- Lower jaw of a small toy dinosaur. It opens 20 degrees, driven by a magnet that it carries above its hinge.
- Datum: the hinge axis at the centre plane. The hinge is a 1.5 mm steel pin, 22 long.
- The head's lugs fill 2.4 to 4.2 mm each side of centre.
- Upper lip, forward/up: 9.6/0.3, 14.6/0.3, 19.6/1.6, 24.6/4.3, 29.6/9.0 mm.
- Magnet holder: a cylinder of 7.0 mm lying fore and aft, 9.3 above the pin, from 2.9 ahead to 2.1 behind. Its rear 0.9 mm is a flange of 8.2 mm. It goes in from above and must not leave forward or backward.
- The drive's coil, fixed in the head: 12 mm outside, 8.6 inside, 3 long. Its centre is 5.1 ahead of the pin and 8.2 above it, and its axis rises 10 degrees toward the rear. The magnet's holder swings into it as the mouth opens; all else on the jaw must clear it.
- Ribs in the skull, 5.3 to 6.7 mm each side, end 10.2 above and 3 ahead of the pin; they can stop the opening.
- A light spring leg pushes backward 5.4 above the pin, 1.5 left of centre.
- Load: 30 N down at the chin, 27 ahead.
- Yearly: 300,000.

Forcing the mouth open gives 30 N x 27 mm = 810 N mm. The skull's ribs are 10.2 mm above the pin, so they must push back with about 80 N. Two webs carry that, 40 N each. They stand just outside the lugs, 4.5 to 6.5 mm from the centre, and are about 2 mm thick at the pin. Forward they run on as ribs in the scoop; upward they end in faces that meet the skull's ribs at 20 degrees.

The visible part is a thin scoop with a 1 mm wall, which keeps the weight on the drive low. Its rim follows the upper lip with a gap of 0.1 mm. The pin's holes are 1.7 mm, loose enough to swing freely.

Between the webs a yoke carries the magnet's holder. The flange drops into a slot 1 mm wide, with a wall ahead and another behind, and the front wall also takes the spring's leg.

ABS is stiff, and can be coloured right through. Injection moulding needs only one slide, for the pin's holes.

CAD program (CadQuery, mm):

```python
"""Jaw, in the toy's own frame: x to the rear, y to the right, z up. The hinge axis lies at x = -22.4, z = 45.5."""

import math
import cadquery as cq

JAW = [
    (-37.9, 0, 47.1, 11.6, 10.6, 7.9, 0, -15, 2, 1),  # chin
    (-30.6, 8.2, 44.3, 7.6, 2.4, 2.7, 18, -5, 2.4, 4),  # corners
    (-27, 0, 44.3, 8, 10.3, 2.9, 0, 0, 2.8, 2),  # gullet
]
LIP = [(-54, 56.5), (-52, 54.5), (-47, 49.8), (-42, 47.1), (-37, 45.8), (-32, 45.8), (-28.4, 46.8)]  # x, z
DRAFT, SKIN_DRAFT = 0.7, 1.2  # degrees
JAW_WALL = 1.0
RIB = 1.0
PLAY = 0.1  # between mouldings that nest
FAR = 80  # reach of a cut that goes right through
HINGE_AT, JAW_OPEN, JAW_PIN = (-22.4, 45.5), 20, (1.5, 22)  # the cheeks keep the pin in
JAW_END_AT, JAW_END_R = (-27.7, 44.4), 2.35
GULLET_AT, GULLET_HALF = (-30, 42.5), 7  # the jaw's cup is open behind this
WEB_Y, WEB_R, WEB_HEEL, WEB_TOP = (4.5, 6.5), 3.9, (5.4, 1.5), 11.7  # the jaw hangs on two webs
WEB_BACK = [(-3.6, 3.3), (-14, 0.3), (-25, -0.3)]  # their upper edge in the mouth
JAW_STOP = (-3, 10.2)
JAW_MAGNET, JAW_MAGNET_Z = (5, 4), 9.3
THIMBLE_D = 7
THIMBLE_FLANGE_D = 8.2
THIMBLE_T = 0.9
tan = lambda degrees: math.tan(math.radians(degrees))
PIN = cq.Plane((HINGE_AT[0], 0, HINGE_AT[1]), (1, 0, 0), (0, 0, 1))
by_pin = lambda x, z: (HINGE_AT[0] + x, HINGE_AT[1] + z)


def depth(point, masses, up):
    """How far a point lies outside the blended masses. Under its widest line each mass runs on to the parting, with draft."""
    total = FAR
    for u0, v0, w0, a, b, c, turn, slope, n, blend in masses:
        cos, sin, du, dv = math.cos(math.radians(turn)), math.sin(math.radians(turn)), point[0] - u0, point[1] - v0
        along, across = du * cos + dv * sin, dv * cos - du * sin
        high = up * (point[2] - w0 - tan(slope) * along)
        u, v, w = abs(along) / a + 1e-9, abs(across) / b, max(high, 0) / c
        r, rise = (u**n + v**n + w**n) ** (1 / n), w ** (n - 1) / c
        steep = math.hypot(math.copysign(u ** (n - 1), along) / a - up * tan(slope) * rise, v ** (n - 1) / b, rise)
        own = (r - 1) * r ** (n - 1) / steep + tan(SKIN_DRAFT) * min(high, 0)
        total = min(total, own) - max(blend - abs(total - own), 0) ** 3 / (6 * blend**2)
    return total


def paired(masses):
    """Each row that lies off the centre plane, followed by its mirror image."""
    return [(u, side * v, w, a, b, c, side * turn, *rest) for u, v, w, a, b, c, turn, *rest in masses for side in ((1, -1) if v else (1,))]


def skin(masses, centre, size, wall=0, arches=48):
    """One smooth solid, lofted through arches that stand on a flat base through centre; size gives its rough half sizes, with a negative height if it hangs. With wall: the room inside."""
    def point(along, over):
        ray = (size[0] * math.cos(along), size[1] * math.sin(along) * math.cos(over), size[2] * math.sin(along) * math.sin(over))
        inside, outside = 0, 3
        for _ in range(20):
            k = (inside + outside) / 2
            spot = [c + k * r for c, r in zip(centre, ray)]
            inside, outside = (k, outside) if depth(spot, masses, math.copysign(1, size[2])) < -wall else (inside, k)
        return cq.Vector(*spot)

    sections = [[point(math.pi * (i + 0.5) / arches, math.pi * j / arches) for j in range(arches + 1)] for i in range(arches)]
    for end in (sections[0], sections[-1]):  # the two smallest arches are flat
        flat = cq.Plane(end[0], normal=(end[arches // 2] - end[0]).cross(end[-1] - end[0]))
        end[:] = [spot.projectToPlane(flat) for spot in end]
    wires = [
        cq.Wire.assembleEdges([
            cq.Edge.makeSpline(points, parameters=list(range(arches + 1))),
            cq.Edge.makeLine(points[-1], points[0]),
        ])
        for points in sections
    ]
    return cq.Workplane(obj=cq.Solid.makeLoft(wires))


def block(plane, xs, ys, zs, draft=DRAFT):
    """A rib or pocket over xs and ys of a plane, true at zs[0], that widens toward zs[1]."""
    length, width, rise = xs[1] - xs[0], ys[1] - ys[0], zs[1] - zs[0]
    grown = 2 * abs(rise) * tan(draft)
    return (
        cq.Workplane(plane)
        .workplane(offset=zs[0])
        .center(sum(xs) / 2, sum(ys) / 2)
        .rect(length, width)
        .workplane(offset=rise)
        .rect(length + grown, width + grown)
        .loft(ruled=True)
    )


def across(*runs):
    """A side view drawn right across the product. Each run is a list of (x, z): two points give a line, three an arc, more a curve; lines join the runs."""
    at = runs[0][0]
    side = cq.Workplane("XZ", origin=(0, FAR / 2, 0)).moveTo(*at)
    for run in runs:
        if math.dist(at, run[0]) > 1e-6:
            side = side.lineTo(*run[0])
        if len(run) == 2:
            side = side.lineTo(*run[1])
        elif len(run) == 3:
            side = side.threePointArc(run[1], run[2])
        elif len(run) > 3:
            side = side.spline(run[1:], includeCurrent=True)
        at = run[-1]
    return side.close().extrude(FAR)


def arc(centre, r, start, end):
    return [(centre[0] + r * math.cos(math.radians(a)), centre[1] + r * math.sin(math.radians(a))) for a in (start, (start + end) / 2, end)]


def jaw_form(wall=0):
    return skin(paired(JAW[::2] if wall else JAW), (-35, 0, 53), (14, 11, -13), wall)


def under_lip(down=PLAY):
    """All that lies under the jaw's rim and ahead of its round ends."""
    end = arc(JAW_END_AT, JAW_END_R - down, 108, -48)
    return across([(x, z - down) for x, z in LIP[:-1]] + end[:1], end, [(end[-1][0], 30), (LIP[0][0], 30)])


THIMBLE_X = (-JAW_MAGNET[1] / 2 - THIMBLE_T, JAW_MAGNET[1] / 2 + PLAY)
FLANGE_X = THIMBLE_X[1] - THIMBLE_T
YOKE_X, YOKE_R, YOKE_TOP = (FLANGE_X - RIB, THIMBLE_X[1] + 1.2), THIMBLE_FLANGE_D / 2 + RIB, JAW_MAGNET_Z + 0.9


def web_underside():
    """From the floor of the cup round the pin to the heel."""
    return [[by_pin(-5.6, -WEB_R)], arc(HINGE_AT, WEB_R, -90, -30), [by_pin(*WEB_HEEL)]]


def webs():
    """Each web runs out as a rib in the cup, and rises behind the coil to a face that meets the skull's rib when the mouth is open."""
    def shut(z):
        x, cos, sin = JAW_STOP[0] + 0.02, math.cos(math.radians(JAW_OPEN)), math.sin(math.radians(JAW_OPEN))
        return by_pin(x * cos + z * sin, z * cos - x * sin)

    back = [by_pin(*point) for point in WEB_BACK]
    upright = across(*web_underside(), [by_pin(WEB_HEEL[0] - 0.2, 5), by_pin(YOKE_X[1] + 0.3, YOKE_TOP - 0.2)], [by_pin(2.1, WEB_TOP - 0.2), shut(JAW_STOP[1] + 1.4)],
                     [shut(JAW_STOP[1] - 0.6)], [by_pin(-0.3, 6), by_pin(-1.4, 4.2), back[0]], [by_pin(-5.6, 0)])
    rib = across(back, [by_pin(WEB_BACK[-1][0], -9), by_pin(-5, -9)], [by_pin(-4, 1 - WEB_R)]).intersect(jaw_form(JAW_WALL / 2))
    web = upright.union(rib)
    thin = WEB_TOP * tan(DRAFT)
    return [web.intersect(block(PIN, (-FAR, FAR), sorted((side * (WEB_Y[0] + thin), side * (WEB_Y[1] - thin))), (WEB_TOP + 0.2, -10))) for side in (1, -1)]


def trough(r, xs, top):
    """A U about the magnet's axis."""
    return (
        cq.Workplane("YZ", origin=(HINGE_AT[0] + xs[0], 0, HINGE_AT[1]))
        .moveTo(-r, top)
        .lineTo(-r, JAW_MAGNET_Z)
        .threePointArc((0, JAW_MAGNET_Z - r), (r, JAW_MAGNET_Z))
        .lineTo(r, top)
        .close()
        .extrude(xs[1] - xs[0])
    )


def under_yoke():
    """The shallow flutes that the mould's post under the yoke leaves in the webs."""
    top, low = JAW_MAGNET_Z - 2, -WEB_R - 1
    x0, x1, lean = YOKE_X[0] - PLAY, YOKE_X[1] + PLAY, (top - low) * tan(3.5)
    half = WEB_Y[0] + top * tan(DRAFT) + 0.02
    side = across([by_pin(x0, top), by_pin(x0 - lean, low)], [by_pin(x1 + lean, low), by_pin(x1, top)])
    return side.intersect(block(PIN, (-FAR, FAR), (-half, half), (top, low))).cut(trough(YOKE_R, (-5, 10), WEB_TOP))


def web_holes():
    reach = WEB_Y[1] + 0.5
    return cq.Workplane("XZ", origin=(HINGE_AT[0], reach, HINGE_AT[1])).circle(JAW_PIN[0] / 2 + PLAY).extrude(2 * reach)


jaw = (
    jaw_form()
    .intersect(under_lip())
    .cut(jaw_form(JAW_WALL))
    .cut(block("XY", (GULLET_AT[0], 0), (-GULLET_HALF, GULLET_HALF), (GULLET_AT[1], FAR)))
)
for web in webs():
    jaw = jaw.union(web)
jaw = (
    jaw.union(trough(YOKE_R, (-5, 10), YOKE_TOP).intersect(block(PIN, YOKE_X, (-FAR, FAR), (YOKE_TOP, 0))))
    .cut(under_yoke())
    .cut(trough(THIMBLE_D / 2 + 0.03, (-2, FLANGE_X), WEB_TOP))
    .cut(trough(THIMBLE_FLANGE_D / 2 + 0.05, (FLANGE_X - 0.05, THIMBLE_X[1] + 0.05), WEB_TOP))
    .cut(web_holes())
)

result = jaw
```
